On the front of a welding positioner's cradle, a spring-loaded contact rubs on the turning table. It sits in an upright steel pipe, 42.4 mm outside, whose axis is 130 mm in front of the cradle's wall. This arm carries the pipe from a ledge on that wall. The ledge is 70 mm wide and reaches 50 mm out; two M10 threads in it lie 28 mm from the wall and 42 mm apart. A 10 mm gusset will be welded upright along the arm's centre line, up to the pipe. The spring pushes down with 180 N, and the rubbing drags sideways with up to 60 N. Spatter falls on it; the arm must unbolt for repair. Make 150 a year.

A flat plate is enough, laser-cut from 10 mm S235. At the ledge's edge, 80 mm from the pipe's axis, the spring bends it by 180 × 80 = 14,400 N mm, over 70 × 10² / 6 = 1,170 mm³: 12 N/mm² before the gusset helps.

The outer end is cut to the pipe's own radius, 21.2 mm, and wraps about a third of the way round it. That sets the pipe's place for welding and gives a long weld. From there the arm widens from about 36 mm to the ledge's 70, which resists the sideways drag.

Two 11 mm holes take the M10 screws; their heads stay 8 mm clear of the gusset. The inner end stops 8 mm short of the cradle's wall, so the arm seats on the ledge alone.

CAD program (build123d, mm):

```python
"""Earth arm. The origin is on the pipe's axis, at the arm's underside; x runs toward the cradle's wall, which stands at x = 130."""

from build123d import *

CRADLE_X = 260
EARTH_X = -390
HOLDER = dict(d=42.4, wall=4)
ARM_T = 10
ARM_W = 70
LEDGE_L = 50
ARM_BOLTS = ((-28, 21), (-28, -21))
CLEAR = {4: 4.5, 5: 5.5, 6: 6.6, 8: 9, 10: 11, 12: 13.5, 16: 17.5}


def shifted(points, by):
    return [(x + by[0], y + by[1]) for x, y in points]


def outline(points):
    """A polygon; a corner given as (x, y, r) is rounded."""
    with BuildSketch(mode=Mode.PRIVATE) as sketch:
        Polygon(*[p[:2] for p in points], align=None)
        for x, y, *radius in points:
            if radius:
                fillet(sketch.vertices().sort_by_distance((x, y, 0))[0], radius[0])
    return sketch.sketch


ARM_L = -EARTH_X - CRADLE_X - 8

waist = HOLDER["d"] / 2 - 6
with BuildPart() as arm:
    half = [(0, waist), (ARM_L - LEDGE_L, ARM_W / 2), (ARM_L, ARM_W / 2, 5)]
    extrude(outline([*[(x, -y, *r) for x, y, *r in half], *half[::-1]]), ARM_T, dir=(0, 0, 1))
    Hole(HOLDER["d"] / 2)
    with Locations(*shifted(ARM_BOLTS, (-EARTH_X - CRADLE_X, 0))):
        Hole(CLEAR[10] / 2)

result = arm.part
```
